The clockwise propeller of a toy quadcopter: two fly on each aircraft and two go in the box as spares, so 400,000 a year.

Datum: the hub's foot, z up along the rotor axis. The foot rests on a 4.6 mm collar. The shaft is 1.96 mm across, with a flat 0.75 mm from its axis, and ends at z 8.1. A 1.05 mm hole crosses it at z 4.4, square to the flat, for a 1 x 6 thread-forming screw. A decorative cap will be cemented into the top of the hub on a 1.9 mm stem, 3.2 mm long.

It should lift 0.45 N at 5,700 rpm on about 5 mN m. A fixed tower beside the shaft reaches z 3.1, so beyond 5 mm from the axis nothing may hang lower. The next rotor's axis is 156 mm away. Owners change propellers at home, and blades will hit furniture. The aircraft's other two propellers are anticlockwise: mirror images in the same red, with the same bore, so either hand fits any shaft.

Lift on little torque calls for a large, slow propeller. A diameter of 134 mm leaves about 21 mm to an equal neighbour.

The two blades are about 17 mm wide near the root and 9.5 mm at the tip, with a straight leading edge. Their pitch falls from about 20° near the root to 9° at the tip, because the tip moves faster. The trailing edge stays above the tower. Thickness falls from 1.4 to about 0.9 mm, which saves mass where it would load the root most.

It is injection moulded in ABS, which is tough enough for knocks and takes cement for the cap. The bore has a flat with 0.05 mm of play, so the hub slides on with its cross hole already in line with the shaft's. The screw's head sits on a flat on the hub. The screw bites in both walls and ends in a small boss on the far side. Above z 8.3 the bore is round, for the cap's stem.

Each blade has "CW" on its upper face, 20 mm from the axis, in letters 3 mm high and raised 0.2 mm. Without them nothing would show the propeller's hand, and on an anticlockwise shaft it would push down and tip the aircraft over at take-off. The anticlockwise propeller's designer is asked for "CCW" in the same place and size. The upper shell's designer is asked for matching letters of that size along the top of each arm, 40 mm from the rotor axis, or an owner can't tell which way a bare shaft turns: "CW" on the rear right and front left arms, "CCW" on the other two.

The model, in FreeCAD:

```python
"""Propeller CW."""

import math
import FreeCAD as App
import Part
from FreeCAD import Vector

DRAFT = 1
FIT = 0.1  # play of a located moulding, a side
LEAD_IN = 0.35
BUSH_BORE = 2
FLAT_X = 0.75
HUB_SCREW = (1, 6)
PILOT = 0.78
PROP_R, LEAD, ROOT_R, ROOT_TRAIL, TIP_TRAIL = 67, 4.5, 12, -12.5, -5
BLADE = [(0, -14.6, 10.6, 9, 3.6, 1.7), (12, -13.1, 10.6, 8.7, 3.8, 1.4), (30, -10.6, 10.3, 9.1, 5.6, 1.2),
         (50, -7.9, 9.8, 9.1, 6.8, 1), (69, -5.4, 9.2, 8.9, 7.5, 0.9)]
BLADE_EDGE, HUB_D, HUB_H, HUB_WAIST = 0.7, 5.5, 11.9, 10
CROSS_Z, CROSS_BOSS_D = 4.4, 3.4  # the cross screw lies above the tower, and ends in a boss on the hub's side
CROSS_SEAT, HUB_FLAT_TOP = 2.4, 8.3  # flats under the screw's head and in the bore
MARK_R, MARK_X, MARK_RISE = 20, 3.5, 0.2  # hand mark: its middle from the axis and toward the trailing edge, and its height over the blade
LETTER_W = [(-2, 1.5), (-1.15, -1.5), (-0.55, -1.5), (0, 0.44), (0.55, -1.5), (1.15, -1.5), (2, 1.5),
            (1.4, 1.5), (0.85, -0.44), (0.3, 1.5), (-0.3, 1.5), (-0.85, -0.44), (-1.4, 1.5)]
ORIGIN, X_DIR, Y_DIR, Z_DIR = Vector(0, 0, 0), Vector(1, 0, 0), Vector(0, 1, 0), Vector(0, 0, 1)


def polygon(points):
    """A closed wire through the points."""
    return Part.makePolygon(points + points[:1])


def pin(d, root, tip, draft=DRAFT):
    """A boss or core pin on z, d across at its root and narrowing toward its tip."""
    way, length = math.copysign(1, tip - root), abs(tip - root)
    return Part.makeCone(d / 2, d / 2 - length * math.tan(math.radians(draft)), length, Vector(0, 0, root), Vector(0, 0, way))


def rib(length, width, root, tip, draft=0.5):
    """A drafted block on z, length along x at its root."""
    lean = 2 * abs(tip - root) * math.tan(math.radians(draft))
    wires = []
    for l, w, z in ((length, width, root), (length - lean, width - lean, tip)):
        wires.append(polygon([Vector(-l / 2, -w / 2, z), Vector(l / 2, -w / 2, z), Vector(l / 2, w / 2, z), Vector(-l / 2, w / 2, z)]))
    return Part.makeLoft(wires, True, True)


def turned(points):
    """The outline (radius, z) revolved about z."""
    return Part.Face(polygon([Vector(r, 0, z) for r, z in points])).revolve(ORIGIN, Z_DIR, 360)


def blade_section(r, trail, nose, middle, tail, thick):
    """A cambered section at radius r of the blade on +y, which moves toward -x."""
    lead = LEAD + 0.6
    upper, lower = ([Vector(-lead, r, nose + s * BLADE_EDGE / 2), Vector(-(lead + trail) / 2, r, middle + s * thick / 2), Vector(-trail, r, tail + s * BLADE_EDGE / 2)] for s in (1, -1))
    return Part.Wire([Part.Arc(*upper).toShape(), Part.makeLine(upper[2], lower[2]), Part.Arc(*lower[::-1]).toShape(), Part.makeLine(lower[0], upper[0])])


def hub_cross_hole():
    """Pilot for the cross screw, which bites in both walls."""
    return Part.makeCylinder(PILOT * HUB_SCREW[0] / 2, 2 * HUB_D, Vector(-HUB_D, 0, CROSS_Z), X_DIR)


def hub_boss():
    """Stands out of the hub's side, round the cross screw's point."""
    length = HUB_SCREW[1] - CROSS_SEAT
    r = CROSS_BOSS_D / 2
    boss = Part.makeCone(r, r - length * math.tan(math.radians(2)), length, Vector(0, 0, CROSS_Z), Vector(-1, 0, 0))
    return boss.makeFillet(0.6, [e for e in boss.Edges if e.CenterOfMass.x < -length + 0.01])


def keyed_bore(d, flat, length):
    """A bore from z = 0 up for the shaft's flat, with a lead-in."""
    r = d / 2
    bore = turned([(0, 0), (r + LEAD_IN, 0), (r, LEAD_IN), (r, length), (0, length)])
    key = [(flat, length), (flat, LEAD_IN + r - flat), (r + LEAD_IN + FIT, -FIT), (d, -FIT), (d, length)]
    return bore.cut(Part.Face(polygon([Vector(x, -d, z) for x, z in key])).extrude(Vector(0, 2 * d, 0)))


def make_propeller_ccw():
    points = [(1.6, 1), (-ROOT_TRAIL, ROOT_R), (-TIP_TRAIL, PROP_R), (-LEAD, PROP_R), (-LEAD, 4.6), (-1.4, 1)]
    plan = Part.Face(polygon([Vector(x, y, 0) for x, y in points])).extrude(Vector(0, 0, HUB_H))
    plan = plan.makeFillet(2.2, [e for e in plan.Edges if e.BoundBox.ZLength > 1 and e.CenterOfMass.y > 4])
    blade = Part.makeLoft([blade_section(*row) for row in BLADE], True, False, False, 8).common(plan)

    propeller = pin(HUB_D, HUB_WAIST, 0, 0.7).fuse(pin(HUB_D, HUB_WAIST, HUB_H, 2))
    propeller = propeller.fuse([blade, blade.rotated(ORIGIN, Z_DIR, 180)])
    propeller = propeller.fuse(hub_boss())
    propeller = propeller.cut(rib(2, HUB_D, CROSS_Z + 1.4, 0, -0.5).translated(Vector(CROSS_SEAT + 1, 0, 0)))
    propeller = propeller.cut(Part.makeCylinder(BUSH_BORE / 2, HUB_H, Vector(0, 0, HUB_FLAT_TOP)))
    propeller = propeller.cut(keyed_bore(BUSH_BORE, FLAT_X + FIT / 2, HUB_FLAT_TOP))
    return propeller.cut(hub_cross_hole())


def hand_mark(blank):
    """The letters CW for the blade on -y, raised evenly from its upper face."""
    middle = Vector(MARK_X - 2.2, -MARK_R, 0)
    letter_c = Part.makeCylinder(1.5, HUB_H, middle)
    letter_c = letter_c.cut(Part.makeCylinder(0.95, HUB_H, middle))
    letter_c = letter_c.cut(Part.makeBox(2, 1.5, HUB_H, middle - Vector(0, 0.75, 0)))
    letter_w = Part.Face(polygon([Vector(MARK_X + 1.8 + x, -MARK_R + y, 0) for x, y in LETTER_W])).extrude(Vector(0, 0, HUB_H))
    raised = blank.translated(Vector(0, 0, MARK_RISE))
    return [letter.common(raised) for letter in (letter_c, letter_w)]


propeller = make_propeller_ccw().mirror(ORIGIN, Y_DIR)
letters = hand_mark(propeller)  # after the mirroring, so that they read the right way round
propeller = propeller.fuse(letters + [letter.rotated(ORIGIN, Z_DIR, 180) for letter in letters])

result = propeller
Part.show(result)
```
